Design the wiper for the ends of a rail carriage; we need 400,000 a year. It keeps dust and fine chips out while the carriage runs both ways at up to 2 m/s, and seals and balls together may drag no more than 10 N.

It covers an end cap 33.2 wide and 19.5 high. Zero is the rail's middle and the cap's lower edge. Rail: head 15 wide from height 6.3 to 8.5, top at 10.7, 45 degree flanks, waist 10.2 wide from height 2.7 to 3.9, below it 45 degree shoulders out to 15 wide again at height 0.3, and four ball grooves of about 1.6 radius round ±7.25, heights 4.35 and 10.45. A steel plate 0.6 thick lies against the cap as its core, 0.8 inside the cap's outline and 1.1 away from the rail, 1.56 at the upright faces of its waist. On that plate bear two screw heads, 4 wide, at ±11.75, height 7.4, and a plug head, 5.6 wide, at height 15.75. The heads stand up to 2.2 off the plate.

A wiper has to follow the rail's whole profile, grooves included, and live in grease. I mould it in nitrile rubber, vulcanised onto the steel plate.

The base is 1.5 mm thick and covers the cap. Round the rail a lip rises another 1.5 mm and thins from about 1.6 mm at its root to 0.55 mm at its tip, at the rail's waist from 2.3 to 0.78 mm, so it bends there. The opening narrows outward, from 0.3 mm clear of the rail at the cap to 0.25 mm of press at the tip; at the rail's waist these are 0.42 and 0.35 mm. Only the last 1.4 mm or so touches, which limits drag. The lip stands 2.4 mm above the plate, so it also outreaches the screw and plug heads.

Recesses of 4.8 and 6 mm bare the plate under those heads, so they clamp steel and not rubber. The outer edge is rounded to 0.3 mm.

The part in CadQuery (millimetres):

```python
"""End seal."""

from math import sqrt
import cadquery as cq

RAIL_W, RAIL_TOP, RAIL_FOOT = 15, 10.7, -4.3
WAIST_W, WAIST_LOW = 10.2, 2.7
MID = 7.4  # middle of the rail's head, of the ball rows and of the end screws
FLANK = 8.6  # the head's 45 degree flanks meet this far from the middle
BALL_D = 3.175
ROW_X, ROW_DZ = 7.25, 3.05  # the rail's grooves lie here, in the middle of its flanks
HEIGHT = 23.7
SCREW_X = 11.75
CAP_W = 33.2
CAP_H = 19.5
CAP_TOP_CHAMFER, CAP_LOW_CHAMFER = 1.2, 0.7
PORT_Z = HEIGHT - 7.95
SEAL_T, SEAL_EDGE, LIP_H, LIP_ROOT, LIP_TIP = 1.5, 0.3, 1.5, 1.6, 0.3
LIP_PRESS, LIP_BACK = 0.25, 0.3
SCREW_RECESS, PLUG_RECESS = 4.8, 6
MARKS, MARK_D, MARK_DEPTH = [(SCREW_X, 12.2), (12.4, 1.8)], 1.3, 0.2
PLATE_T = 0.6
PLATE_RIM = 0.8
PLATE_GAP = 1.1
PLATE_R = 0.3
SIDES = (1, -1)
CORNERS = [(side, level) for side in SIDES for level in SIDES]
ROWS = [(side * ROW_X, MID + level * ROW_DZ) for side, level in CORNERS]
SCREWS = [(side * SCREW_X, MID) for side in SIDES]


def mirrored(half):
    """A whole outline from its right half, which rises."""
    return [*half, *[(-x, y) for x, y in reversed(half)]]


def rail_outline(gap):
    """The rail's section without its grooves, grown by gap, and at the waist by 1.4 times as much."""
    side, top, slant = RAIL_W / 2 + gap, RAIL_TOP + gap, gap * sqrt(2)
    flank, waist = FLANK + slant, WAIST_W / 2 + slant
    return mirrored([(side, RAIL_FOOT), (side, WAIST_LOW + waist - side), (waist, WAIST_LOW), (waist, MID - flank + waist),
                     (side, MID - flank + side), (side, MID + flank - side), (flank + MID - top, top)])


def rail_room(first, last, length, grooves=True):
    """The rail along z, grown by one gap at its start and by another at its end."""
    room = (
        cq.Workplane()
        .polyline(rail_outline(first)).close()
        .workplane(offset=length)
        .polyline(rail_outline(last)).close()
        .loft(ruled=True)
    )
    if grooves:
        for x, y in ROWS:
            cone = cq.Solid.makeCone(BALL_D / 2 - first, BALL_D / 2 - last, length, cq.Vector(x, y, 0))
            room = room.cut(cq.Workplane(obj=cone))
    return room


def end_outline():
    """The outline that cap and end seal share."""
    x, low, top = CAP_W / 2, CAP_LOW_CHAMFER, CAP_TOP_CHAMFER
    return mirrored([(x - low, 0), (x, low), (x, CAP_H - top), (x - top, CAP_H)])


def seal_plate():
    """The seal plate without its holes."""
    rail = cq.Workplane().polyline(rail_outline(PLATE_GAP)).close().extrude(PLATE_T)
    return (
        cq.Workplane()
        .polyline(end_outline()).close()
        .offset2D(-PLATE_RIM, "intersection")
        .extrude(PLATE_T)
        .cut(rail)
        .edges("|Z").fillet(PLATE_R)
    )


def seal_opening():
    """It narrows outward, so that only the raised lip presses on the rail."""
    return rail_room(LIP_BACK, -LIP_PRESS, SEAL_T + LIP_H)


lip = (
    rail_room(LIP_ROOT + SEAL_EDGE, LIP_TIP, LIP_H + SEAL_EDGE, grooves=False)
    .translate((0, 0, SEAL_T - SEAL_EDGE))
    .cut(cq.Workplane("XZ").rect(CAP_W, CAP_W).extrude(CAP_W))
)

seal = (
    cq.Workplane()
    .polyline(end_outline()).close()
    .extrude(SEAL_T)
    .faces(">Z").edges().fillet(SEAL_EDGE)
    .union(lip)
    .cut(seal_opening())
    .cut(seal_plate())
)

# The heads of screws and plug bear on the bare plate
screw_recesses = cq.Workplane().pushPoints(SCREWS).circle(SCREW_RECESS / 2).extrude(SEAL_T + LIP_H)
plug_recess = cq.Workplane().center(0, PORT_Z).circle(PLUG_RECESS / 2).extrude(SEAL_T + LIP_H)
marks = (
    cq.Workplane(origin=(0, 0, SEAL_T))
    .pushPoints([(side * x, z) for x, z in MARKS for side in SIDES])
    .circle(MARK_D / 2)
    .extrude(-MARK_DEPTH)
)

result = seal.cut(screw_recesses).cut(plug_recess).cut(marks)
```
